Two small servo motors in a camera head drive their axes through toothed belts. Each needs a mount that holds it square and lets a fitter tension the belt.

Datum: the motor's axis; y runs toward the driven pulley.

- Motor: 72 mm across, pilot 24 mm and 2 mm high, four M4 threads, 7 mm deep, on a 23 mm radius at 45°.
- The motor sits on one side; its pulley, up to 32 mm across, turns on the other, with the belt's middle 12.5 mm from the mount's face.
- Support: four posts with M4 threads at x ±40, y ±19 mm, on the pulley's side. Their screws must be reached with the motor in place.
- Belt pull up to 52 N, plus tension.
- Take-up: at least 1 mm either way.
- 80 a year, one pattern for both motors.

A flat plate between motor and posts is all that this needs, and laser cutting makes every opening in one pass. The plate is 6061-T6 aluminium, 95 × 58 mm and 4.76 mm thick. The belt pulls with little force and only 12.5 mm from the plate, so it hardly bends.

The motor's pilot sits in a 24.3 mm hole. Four 4.5 mm holes take its screws from the pulley's side, and their heads stay outside the pulley's rim.

The tension is set at the posts, not at the motor. Four slots, 7 × 4.8 mm, run along y and let plate and motor slide together by 1.5 mm either way. The motor stays centred in its pilot hole meanwhile. The slots lie 44 mm from the axis, beyond the 36 mm radius of the motor, so a key reaches the screw heads beside it.

The corners are rounded by 6 mm.

CAD program (CadQuery, mm):

```python
"""Motor plate. Its slots tension the belt"""

import cadquery as cq

CLEAR = {3: 3.4, 4: 4.5, 5: 5.5, 6: 6.6, 8: 9, 10: 11}
MOTOR_SCREW_R = 23
MOTOR_POST = (40, 19)
MOTOR_PLATE_T = 4.76


plate = (
    cq.Workplane("XY")
    .box(
        2 * (MOTOR_POST[0] + 7.5),
        2 * (MOTOR_POST[1] + 10),
        MOTOR_PLATE_T,
        centered=(True, True, False),
    )
    .edges("|Z")
    .fillet(6)
    .faces(">Z")
    .workplane()
    .hole(24.3)
    .polarArray(MOTOR_SCREW_R, 45, 360, 4)
    .hole(CLEAR[4])
    .rarray(2 * MOTOR_POST[0], 2 * MOTOR_POST[1], 2, 2)
    .slot2D(7, 4.8, 90)
    .cutThruAll()
)

result = plate
```
